The playing surface of a quiet electronic drum pad has to let air through, throw the stick back and pass its motion to a foam sensor pressed against its underside. It rests on a round plastic edge of 81.5 mm radius, 55 mm above the pad's underside and rounded to 1.4 mm. Its border is potted for good in a ring-shaped channel that is pulled downward; the channel's mouth spans radii 84.4 to 88.1 mm at height 45, and its floor lies at 39. The pull adds up to 1,250 N round the edge, and hard strokes bring 100 N. We need 60,000 a year.

An open polyester weave passes air and springs back. I use two plies laid obliquely, 1 mm together, so that the threads share a stroke in more directions. The pull is 1,250 N over a 512 mm edge, or 2.4 N per mm.

A flat disc would pucker where it turns down over the edge. The plies are therefore stretched hot over a form of the bearing edge and trimmed at the skirt. The bend follows the 1.4 mm rounding, so the mesh lies on the edge without a crease.

From there the skirt slopes outward at 20 degrees, which leads it into the channel's mouth without touching either lip. It ends at height 40. That puts 5 mm of weave into the resin and leaves 1 mm above the channel's floor for resin to flow under it.

CAD program (CadQuery, mm):

```python
"""Mesh."""

from math import radians, tan
import cadquery as cq

EDGE_R = 81.5
EDGE_Z = 55
EDGE_ROUND = 1.4
MESH_T = 1  # two plies, laid obliquely
SKIRT_ANGLE, SKIRT_Z = 20, 40  # the mesh ends inside the ring


def lean(height, angle):
    return height * tan(radians(angle))


def outline(corners):
    """A face from (x, y) corners; a third figure rounds that corner."""
    points = [c[:2] for c in corners]
    face = cq.Sketch().polygon(points + points[:1])
    for x, y, radius in [c for c in corners if len(c) == 3]:
        face = face.reset().vertices(cq.selectors.NearestToPointSelector((x, y, 0))).fillet(radius)
    return face.reset()


def mesh_line(depth, z=SKIRT_Z):
    """The mesh's underside (depth 0) or face (MESH_T): its corner over the bearing edge, and its skirt at z."""
    corner = EDGE_R - EDGE_ROUND + lean(EDGE_ROUND + depth, 45 - SKIRT_ANGLE / 2)
    return [(0, EDGE_Z + depth), (corner, EDGE_Z + depth, EDGE_ROUND + depth), (corner + lean(EDGE_Z + depth - z, SKIRT_ANGLE), z)]


corners = mesh_line(0) + mesh_line(MESH_T)[::-1]

result = cq.Workplane("XZ").placeSketch(outline(corners)).revolve(360, (0, 0, 0), (0, 1, 0))
```
